A small motor turns a robot's laser scanner through a round 1.5 mm belt, and this part sits on the motor's shaft. The shaft is 2 mm thick, knurled, and ends 8 mm above the motor's face; the belt runs 6 mm above that face to a rim whose axis is 54 mm away and on which the cord's middle lies at a radius of 27.5 mm. Two screw heads, 4 mm wide and 8.5 mm from the shaft's axis, rise to 3.6 mm above the face, and a ceiling hangs at 11.5 mm. The scanner turns at 330 rpm and the motor should run at 1,650 rpm; the scanner takes up to 8 mN·m. A year's need is 100,000.

1,650 to 330 rpm is 5:1, so the cord's middle must run at a radius of 5.5 mm. The groove's bottom therefore has a radius of 4.75 mm, and its flanks open outward to 3 mm at the mouth.

The load is small: 8 ÷ 5 = 1.6 mN·m on the shaft. A 1.94 mm bore pressed over the knurl carries it without a screw. The hub grips over 4.3 mm and ends level with the shaft.

Acetal keeps its size and is tough enough for the press fit. It is injection moulded, with two jaws for the groove.

A ring-shaped recess from above leaves 1.2 mm of wall behind the groove and about as much round the bore, so neither sinks. The flanges have a radius of 6.4 mm and start 3.7 mm above the motor's face, just clear of the screw heads.

The part in FreeCAD (millimetres):

```python
"""Scanner pulley, about the shaft's axis. The motor's face lies at z = 64, and its shaft points up."""

import FreeCAD as App
import Part
from FreeCAD import Vector

PRESS = 0.06
BELT_Z = 70
BELT_D = 1.5
PULLEY_R = 5.5


def spun(*corners):
    """The profile (r, z) revolved about an upright axis."""
    points = [Vector(r, 0, z) for r, z in corners]
    face = Part.Face(Part.makePolygon(points + points[:1]))
    return face.revolve(Vector(0, 0, 0), Vector(0, 0, 1), 360)


def belt_groove(r):
    """A vee in which the cord's middle lies at radius r."""
    return (r + 0.9, BELT_Z - 1.5), (r - BELT_D / 2, BELT_Z - 0.45), (r - BELT_D / 2, BELT_Z + 0.45), (r + 0.9, BELT_Z + 1.5)


def make_scanner_pulley():
    return spun(
        (1 - PRESS / 2, BELT_Z - 2.3),
        (PULLEY_R + 0.9, BELT_Z - 2.3),
        *belt_groove(PULLEY_R),
        (PULLEY_R + 0.9, BELT_Z + 2.3),
        (3.6, BELT_Z + 2.3),
        (3.5, BELT_Z - 0.8),
        (2.2, BELT_Z - 0.8),
        (2.1, BELT_Z + 2),
        (1 - PRESS / 2, BELT_Z + 2),
    )


result = make_scanner_pulley()
Part.show(result)
```
